A scrubbing robot should carry 10 litres of clean water in the space left at its rear. Take x from the centre plane, y rearward from a flat bulkhead, z from the floor. The tank stands on pads at z 238 under a steel sheet at z 547, which is 90 mm wide about the centre plane. The skin leaves x ±180 and curves in to y 145 at the back, and its shoulder slopes in from about z 490. A post 154 mm wide crosses the space at y 111. Threaded fittings, which need 20 mm holes, serve a valve (127, 48), a level sensor (100, 78) and a drain (-104, 78) below, a filling coupling at x 0, z 380 facing rearward, and an air vent on top, beside the steel sheet at (-60, 73). A hand filler with a 34 mm cap comes up at (-128, 98) to z 548. Mild detergent; 3,000 a year.

The room is an odd shape, and every litre counts, so the tank follows its neighbours. It fills the width beside the post in two rear lobes, steps back to clear the post between them, and rises in a hump under the steel sheet, 8 mm below it to leave room for a foam pad.

A closed hollow like this can't be injection moulded in one piece. I rotomould it in HDPE with 3 mm walls: no welded seam to leak, and the plastic stands detergent. The process wants generous corners, so the edges are rounded by 7 mm and the roots of hump and neck are coved.

The five ports are drilled afterwards at 20 mm, and threaded HDPE fittings are spin welded in. The filler neck is moulded on, 34 mm outside for its cap, with its mouth drilled to 26. The result holds about 10.0 litres. With lobes that end at y 140 and a hump that starts at y 18 it would hold 9.92, just short of the target. So the lobes reach back to y 143.6, still 1.4 mm inside the room: each gains about 97 mm² over a height of 271 mm, together 0.05 litre. The hump starts at y 14, 4 mm nearer the bulkhead: at 218 mm wide and 50 mm high inside, that adds 0.04 litre, which makes 10.01. The front corners stay at x ±167, because a window in each side panel stands in to x ±174.5 as far back as y 23; corners at ±176 would run into it.

The model, in CadQuery:

```python
"""Clean tank. x and z are the brief's; y is 102.28 more, so the bulkhead's face lies at y = 102.28."""

import math
import cadquery as cq

WALL = 3
SHEET = 2.28
SEAM_Z, SEAM_SLOPE = 457, 12.5  # shoulder seam at y = 0
FLOOR = 121
REAR_TOP = 547
PILLAR_L = 110
SHELF_Z = FLOOR + PILLAR_L
WELL_Z = SHELF_Z + SHEET
FILL_Z = 380
PAD = (80, 30, 5)
CLEAN_Z, CLEAN_TOP = WELL_Z + PAD[2], REAR_TOP - 8
VALVE = (127, 150)
GAUGE = (100, 180)
DRAIN = (-104, 180)
BREATHER = (-60, 175)
PORT_D = 20
NECK = (-128, 200)
NECK_D = 34
NECK_TOP = 548
CLEAN_PLAN = [(167, 105, 10), (178, 155, 60), (178, 188, 60), (128, 238, 40), (81, 248, 9), (81, 208, 6)]  # the front corners clear the side panels' windows


def tan(angle):
    return math.tan(math.radians(angle))


def both_sides(half):
    """A symmetric outline from its half at +x."""
    return [*half, *[(-p[0], *p[1:]) for p in reversed(half)]]


def outline(inset=0):
    """The tank's plan with rounded corners, drawn inset all round."""
    spots = [cq.Vector(x, y, 0) for x, y, _ in both_sides(CLEAN_PLAN)]
    plan = cq.Face.makeFromWires(cq.Wire.makePolygon(spots, close=True))
    for x, y, r in CLEAN_PLAN:
        corners = [v for v in plan.Vertices() if abs(abs(v.X) - x) < 1e-3 and abs(v.Y - y) < 1e-3]
        plan = plan.fillet2D(r, corners)
    wire = plan.outerWire()
    return wire.offset2D(-inset)[0] if inset else wire


def seam_z(y):
    return SEAM_Z + y * tan(SEAM_SLOPE)


def below_seam(bottom, up=0):
    return (
        cq.Workplane("YZ")
        .polyline([(0, bottom), (400, bottom), (400, seam_z(400) + up), (0, seam_z(0) + up)])
        .close()
        .extrude(400, both=True)
    )


def clean_body(inset=0):
    body = (
        cq.Workplane("XY")
        .newObject([outline(inset)])
        .toPending()
        .extrude(600)
        .intersect(below_seam(CLEAN_Z + inset, 5 - inset))
        .edges("not |Z")
        .fillet(7 - inset)
    )

    hump = (
        cq.Workplane("XY", origin=(0, (116 + 195) / 2, 450))
        .rect(224 - 2 * inset, 195 - 116 - 2 * inset)
        .extrude(CLEAN_TOP - inset - 450)
        .edges("|Z")
        .fillet(36 - inset)
        .faces(">Z")
        .edges()
        .fillet(7 - inset)
    )
    body = body.union(hump)
    shoulder = next(face for face in body.faces().vals() if face.innerWires())
    body = body.newObject(shoulder.innerWires()[0].Edges()).fillet(6 + inset)

    neck = (
        cq.Workplane("XY", origin=(*NECK, 480))
        .circle(NECK_D / 2 - inset)
        .extrude(NECK_TOP - inset - 480)
        .faces(">Z")
        .edges()
        .fillet(6 - inset)
    )
    body = body.union(neck)
    root = min((wire for face in body.faces().vals() for wire in face.innerWires()), key=lambda wire: wire.Length())
    return body.newObject(root.Edges()).fillet(3 + inset)


# Outlet, level sensor and drain; filling coupling at the rear; air vent
floor_ports = (
    cq.Workplane("XY", origin=(0, 0, CLEAN_Z - 1))
    .pushPoints([VALVE, GAUGE, DRAIN])
    .circle(PORT_D / 2)
    .extrude(6)
)
filling = cq.Workplane("XZ", origin=(0, CLEAN_PLAN[-1][1] + 1, FILL_Z)).circle(PORT_D / 2).extrude(6)
vent = cq.Workplane("XY", origin=(*BREATHER, CLEAN_TOP + 1)).circle(PORT_D / 2).extrude(-6)
mouth = cq.Workplane("XY", origin=(*NECK, NECK_TOP)).circle((NECK_D - 8) / 2).extrude(-10)

result = (
    clean_body()
    .cut(clean_body(WALL), clean=False)
    .cut(floor_ports, clean=False)
    .cut(filling, clean=False)
    .cut(vent, clean=False)
    .cut(mouth, clean=False)
)
```
